For the right forearm of a toy robot we need the outer shell; an inner shell meets it on the arm's middle plane and takes the screw heads. All heights are below the elbow axis, which runs across the arm.

- Elbow: a fork with 3.9 mm of room on this side of the middle plane and a 7 mm stub. The forearm bends 90° and must stay where it is put. Stops in the fork, 7.1 mm above and behind the axis, take 0.6 N m.
- Wrist, at 54 mm: the hand has a hexagonal neck, 10 mm across flats, and above it a 14 mm flange. It must not turn or come out.
- Outer face: a gun pod with two 2.6 mm pegs, at 34 mm, 5 mm either side of the middle.
- Front and back edges: a cover each, with 2.6 mm pegs on the seam at 33 and 40 mm.
- Inner shell: two 2.3 mm self-cutting screws, 9 mm behind the middle, at 25 and 45 mm. Round each it has a socket for a spigot, 4.3 mm wide and 1.2 mm deep.

A hollow shell with a solid lug on top answers this. It is ABS with 1.7 mm walls, injection moulded with the seam as parting.

The lug is 14 mm wide and 3.65 mm thick, which leaves 0.25 mm to the fork. Its 7.25 mm bore turns on the stub. To hold the pose, a seat 11.8 mm across takes an O-ring with a 2 mm cord. The room from its floor to the fork is 1.55 mm, so the ring is squeezed by 22%. A flat 0.5 mm under the lug's round top carries the gate, whose stub then cannot rub in the fork.

At the wrist the end wall has half of a hexagonal hole with 0.08 mm of room a side. The flange is trapped behind it and the flats keep the hand from turning.

Two bosses with 1.85 mm pilots and spigots take the screws. Half holes in the seam seat the covers' pegs, and two holes of 2.66 mm take the pod's.

The part in CadQuery (millimetres):

```python
"""Hand arm outer."""

import math
import cadquery as cq

WALL = 1.7
PIN_DRAFT, SHELL_DRAFT = 0.6, 1.5  # degrees
PLAY = 0.25
GROOVE_DEEP = 0.4
PEG_D, PEG_L, PEG_PLAY = 2.6, 3.5, 0.06  # pegs of the trim, cemented in
GATE_SINK = 0.5  # depth of the dimples, flats and notches that keep the stubs of gates from rubbing
LEAD = 0.3
PILOT_D = 1.85
PILOT_MAX = 17
BOSS_D, SPIGOT, WELL_OD = 4.2, 1.2, 7
RING_ID = 7
ARM_CORD = 2
ARM_GAP = 1.55


def centred(*rows):
    """Rows (v, half width, depth, fullness of flank, of crown) of a body that is alike on both sides of u = 0."""
    return tuple((v, -half, half, *rest) for v, half, *rest in rows)


LUG_W, LUG_R = 3.9, 7  # half the elbow's fork, and the lug that turns in it
WRIST_Z = -54
HAND_FOREARM = centred(
    (WRIST_Z, 4, 4, .55, .55),
    (WRIST_Z, 9, 9, .55, .55),
    (WRIST_Z, 13, 13, .55, .55),
    (-46, 15, 14, .6, .6),
    (-33, 17, 16, .6, .6),
    (-20, 15, 15, .6, .6),
    (-11, 12, 11, .6, .6),
    (-10, 8, 8, .55, .55),
    (-10, 6, 6, .55, .55),
    (-10, 3, 3, .55, .55))
CUFF_Z = -48.5
WRIST_NECK = 10
HAND_TURN = 30
HAND_SCREWS = [(9, -25), (9, -45)]
COVER_PEGS = [(0, -33), (0, -40)]
POD_PEGS = [(5, -34), (-5, -34)]
REACH = 48  # beyond the deepest shell

# Places are (u, v) in the parting plane and w away from it: u = y, v = z, w = x.


def blend(rows, t):
    """The point at t (0 to 1) of the smooth curve that the rows guide: a clamped cubic B-spline."""
    spans = len(rows) - 3
    knots = [0] * 3 + list(range(spans + 1)) + [spans] * 3
    s = t * spans
    k = min(max(int(s), 0), spans - 1)
    near = list(rows[k:k + 4])
    for level in (1, 2, 3):
        for i in range(3, level - 1, -1):
            share = (s - knots[k + i]) / (knots[k + i + 4 - level] - knots[k + i])
            near[i] = [a + share * (b - a) for a, b in zip(near[i - 1], near[i])]
    return near[3]


def arch(row, s):
    """The point at s (0 to 2) of a row's section, from one rim over the crown to the other."""
    along, low, high, depth, flank, crown = row
    t = 1 - abs(1 - s)
    b1, b2, b3 = 3 * t * (1 - t) ** 2, 3 * t * t * (1 - t), t ** 3
    across = math.copysign(1 - b3 - b2 * (1 - crown), s - 1)
    return cq.Vector((low + high) / 2 + across * (high - low) / 2, along, depth * (b1 * flank + b2 + b3))


def skin(rows, grow=0.0):
    """A sculpted half body, grown outward by grow. A row is (v, u from, u to, depth, fullness of flank, of crown)."""
    count, step, lean = 4 * (len(rows) - 3), 1e-3, math.tan(math.radians(SHELL_DRAFT))

    def spot(t, s):
        row = blend(rows, t)
        along = arch(blend(rows, min(t + step, 1)), s) - arch(blend(rows, max(t - step, 0)), s)
        normal = (arch(row, min(s + step, 2)) - arch(row, max(s - step, 0))).cross(along).normalized()
        if t in (0, 1):
            normal = cq.Vector(0, 2 * t - 1, 0)
        if s in (0, 2):
            normal = cq.Vector(normal.x, normal.y, 0).normalized()
        point = arch(row, s)
        u, v, w = (point + normal * (grow - point.z * lean)).toTuple()
        return cq.Vector(w, u, v)

    dome = cq.Face.makeSplineApprox(
        [[spot(i / count, j / 12) for j in range(25)] for i in range(count + 1)], tol=0.01, minDeg=3, maxDeg=3)
    rims = sorted(dome.Edges(), key=lambda e: abs(e.positionAt(0.5).x))
    chords = [cq.Edge.makeLine(e.startPoint(), e.endPoint()) for e in rims[2:]]
    caps = [cq.Face.makeFromWires(cq.Wire.assembleEdges([e, chord])) for e, chord in zip(rims[2:], chords)]
    base = cq.Face.makeFromWires(cq.Wire.assembleEdges([rims[0], chords[0], rims[1], chords[1]]))
    return cq.Solid.makeSolid(cq.Shell.makeShell([dome, *caps, base]))


def depth_at(body, at):
    """How far the skin stands from the parting at a place."""
    line = cq.Edge.makeLine(cq.Vector(-1, *at), cq.Vector(REACH, *at))
    return max(vertex.X for vertex in line.intersect(body).Vertices())


def widening(u0, u1, v0, v1, start, end):
    """A rectangle drawn from w = start to w = end, widening as it goes."""
    more = 2 * (end - start) * math.tan(math.radians(PIN_DRAFT))
    return (
        cq.Workplane("YZ", origin=(start, (u0 + u1) / 2, (v0 + v1) / 2))
        .rect(u1 - u0, v1 - v0)
        .workplane(offset=end - start)
        .rect(u1 - u0 + more, v1 - v0 + more)
        .loft(ruled=True)
    )


def turned(at, profile):
    """A profile of (radius, w) revolved about the pull."""
    return (
        cq.Workplane("XY", origin=(0, *at))
        .polyline([(w, r) for r, w in profile])
        .close()
        .revolve(360, (0, 0, 0), (1, 0, 0))
    )


def pin(at, d, start, end, draft=PIN_DRAFT, lead=0.0):
    """A round boss or hole of diameter d at w = start, narrowing to w = end; lead flares its start."""
    r = d / 2
    mouth = [(r + lead, start), (r, start + lead)] if lead else [(r, start)]
    return turned(at, [(0, start), *mouth, (r - (end - start) * math.tan(math.radians(draft)), end), (0, end)])


def column(at, d, top=0):
    """A boss that hangs from the wall down to w = top, where its diameter is d."""
    return pin(at, d, top, REACH, -PIN_DRAFT)


def spigot(at):
    """The end of a screw boss, which pilots the other half."""
    return turned(at, [(0, 0), (BOSS_D / 2, 0), (BOSS_D / 2, LEAD - SPIGOT), (BOSS_D / 2 - LEAD, -SPIGOT), (0, -SPIGOT)])


def lug_outline(work, half, bottom):
    """The lug's outline, round at the top."""
    return (
        work.moveTo(half, bottom)
        .lineTo(half, 0.1)
        .tangentArcPoint((0.1, half), relative=False)
        .lineTo(-0.1, half)
        .tangentArcPoint((-half, 0.1), relative=False)
        .lineTo(-half, bottom)
        .close()
    )


body = skin(HAND_FOREARM)
inside = skin(HAND_FOREARM, -WALL)

# the shell, with the groove of the cuff
groove = widening(-20, 20, CUFF_Z - 0.4, CUFF_Z, -1, REACH).cut(cq.Workplane(obj=skin(HAND_FOREARM, -GROOVE_DEEP)))
arm = cq.Workplane(obj=body).cut(groove)

# the lug of the elbow
lug_h = LUG_W - PLAY
less = lug_h * math.tan(math.radians(PIN_DRAFT))
lug = lug_outline(cq.Workplane("YZ"), LUG_R, -12).workplane(offset=lug_h)
lug = lug_outline(lug, LUG_R - less, -12 + less).loft(ruled=True)
arm = arm.union(lug)
arm = arm.cut(widening(-LUG_R, LUG_R, LUG_R - GATE_SINK, 2 * LUG_R, 0, LUG_W))  # the flat for the gate

# the cavity, around the bosses of screws and pegs
cavity = cq.Workplane(obj=inside)
for at in HAND_SCREWS:
    cavity = cavity.cut(column(at, BOSS_D))
for at in POD_PEGS:
    cavity = cavity.cut(column(at, PEG_D + 2.2, depth_at(body, at) - PEG_L))
arm = arm.cut(cavity)

# the elbow's pivot and the seat of its friction ring
arm = arm.cut(pin((0, 0), WELL_OD + PLAY, 0, LUG_W, -0.5))
arm = arm.cut(pin((0, 0), RING_ID + 2 * ARM_CORD + 0.8, LUG_W - ARM_GAP, LUG_W, 0))

# the hexagonal opening for the wrist
wrist = (
    cq.Workplane("XY", origin=(0, 0, WRIST_Z - 2))
    .transformed(rotate=(0, 0, HAND_TURN))
    .polygon(6, (WRIST_NECK + 2 * 0.08) * 2 / math.sqrt(3))
    .extrude(WALL + 3)
)
arm = arm.cut(wrist)

# the seats of the covers' pegs, in the seam at the front and back
arm = arm.cut(cq.Workplane("XZ").pushPoints(COVER_PEGS).circle((PEG_D + 0.1) / 2).extrude(20, both=True))

for at in POD_PEGS:
    top = depth_at(body, at)
    arm = arm.cut(pin(at, PEG_D + PEG_PLAY, top - PEG_L - 1, top + 3, 0))

# spigots, and the holes that the screws cut their thread in, cored down to the wall
for at in HAND_SCREWS:
    end = min(depth_at(inside, at) - 0.2, PILOT_MAX - SPIGOT)
    arm = arm.union(spigot(at)).cut(pin(at, PILOT_D, -SPIGOT, end, lead=0.15))

result = arm.mirror("YZ")
```
